- Joins two vertical shafts end to end inside a robot's leg, between a motor's reducer and a bevel gearbox.
- Both shaft ends are hexagons, 16 mm across flats, and meet face to face. The lower one has 20 mm of hexagon, with its corners turned down to 18 mm.
- Each shaft has a 4 mm cross hole, 10 mm from the joint, square through two opposite flats.
- The sleeve must pass a 32 mm bore and turn inside a square tube 34 mm clear.
- Torque: 60 N m at most, in both directions, at 150 rpm.
- It must also keep the upper shaft from riding up; that shaft's other end is free to slide.
- Damp air, no lubrication.
- Needed: 200 a year.

The hexagons can carry the torque themselves, so the sleeve needs only a matching bore, and the pins only hold the shafts lengthwise. I turn it from 42CrMo4, broach the hexagon right through, black it and seal it with wax, since the black alone hardly keeps damp off.

It is 40 mm long, so each shaft gets 20 mm of engagement, all that the lower one offers. The bore is 16.2 mm across flats; the 0.2 mm of play lets the shafts slide in and takes up a slight misalignment.

At 28 mm outside it passes the 32 mm bore with 2 mm to spare all round. The wall over the hexagon's corners is 4.6 mm, and 60 N m gives about 17 MPa of shear there.

Two 5.5 mm holes, 10 mm from each end, line up with those in the shafts. Spring pins 26 mm long stay below the surface, so nothing sticks out as it turns.

The sleeve's holes are wider than the pins because a shaft must turn more than 1° in the bore before its hexagon bears. Holes of 4 mm would grip the pins, which would then take the torque first, up to 3.7 kN at each side of the shaft, and each reversal would work at them and their holes. At 5.5 mm the pins sit tight in the shafts alone. Their ends move about 0.3 mm before the hexagons bear, and have more than 0.5 mm of room each way. So the hexagons carry the torque, and the upper shaft can rise by 1.5 mm at most.

The part in CadQuery (millimetres):

```python
"""Shaft sleeve. Its lower end lies on z = 0, and the shafts meet at z = 20."""

import cadquery as cq

EDGE = 0.5  # lead-in chamfer
HEX_AF = 16
HEX_PLAY = 0.2
SLEEVE_D = 28
SLEEVE_L = 40
SLEEVE_PIN_D, SLEEVE_PIN_Z = 4, (10, 30)  # ISO 8752
SLEEVE_PIN_PLAY = 1.5  # the pins are tight in the shafts alone, so that the hexagons take the torque


hexagon = (
    cq.Workplane("XY")
    .transformed(rotate=(0, 0, 30))
    .polygon(6, HEX_AF + HEX_PLAY, circumscribed=True)
    .extrude(SLEEVE_L)
)

pin_holes = (
    cq.Workplane("XZ")
    .pushPoints([(0, z) for z in SLEEVE_PIN_Z])
    .circle((SLEEVE_PIN_D + SLEEVE_PIN_PLAY) / 2)
    .extrude(SLEEVE_D, both=True)
)

sleeve = (
    cq.Workplane("XY")
    .circle(SLEEVE_D / 2)
    .circle(HEX_AF / 2)
    .extrude(SLEEVE_L)
    .faces("<Z or >Z")
    .edges()
    .chamfer(EDGE)
    .cut(hexagon)
    .cut(pin_holes)
)

result = sleeve
```
